The curved back of a small digging bucket is made up of flat strips between two side walls. Two identical strips are needed in each bucket.

- Side walls: 3 mm thick, 45 mm apart inside.
- Wall slots: 4.9 × 2.9 mm, centred 20.5 mm from the centre of the back, at 47.5° and 2.5° above level, each square to its radius.
- The walls' outer edge has a radius of 25 mm. The strips must not stand out beyond it.
- The bucket carries rice and coarse sand, so the gap between the strips should stay under 0.5 mm on the inside.
- The bucket's roof rests on the free edge of the upper strip and can press on it with 60 N in all, in the strip's own plane.
- Pupils press the bucket together without glue.
- 40,000 strips a year.

Width is the dimension that matters here. The strips stand 45° apart with their inner faces 19 mm from the centre, so they would touch at 2 × 19 × tan 22.5° = 15.7 mm. I make them 15.4 mm wide, which leaves a gap of 0.3 mm on the inside. The outer corners then lie 23.3 mm from the centre, within the walls' 25 mm.

The strip is laser-cut from 3 mm plywood, 45 mm between its shoulders, with a central tenon 5 mm wide at each end. The roof loads it on edge, where it is stiff: 60 × 45 / 8 = 338 N mm on 119 mm³ is under 3 MPa. Each tenon takes 30 N on 15 mm², or 2 MPa in shear.

The tenons have 0.5 mm chamfers at their end corners. The strip is symmetrical, so it fits either place and either way round.

The part in OpenSCAD (millimetres):

```openscad
// Bucket slat.

$fn = 96;

SHEET = 3;  // as each batch measures: the tenons' length and the width of the walls' slots follow it
TENON_LEAD_IN = 0.5;
NARROW_TENON = 5;
BUCKET_GAP = 45;
SLAT_W = 15.4;

module tenons(places, tenon, gap) {
    length = gap + 2 * SHEET;
    for (x = places)
        translate([x, 0])
            hull() {
                square([tenon - 2 * TENON_LEAD_IN, length], center = true);
                square([tenon, length - 2 * TENON_LEAD_IN], center = true);
            }
}

module slat() {
    linear_extrude(height = SHEET)
        union() {
            square([SLAT_W, BUCKET_GAP], center = true);
            tenons([0], NARROW_TENON, BUCKET_GAP);
        }
}

slat();
```
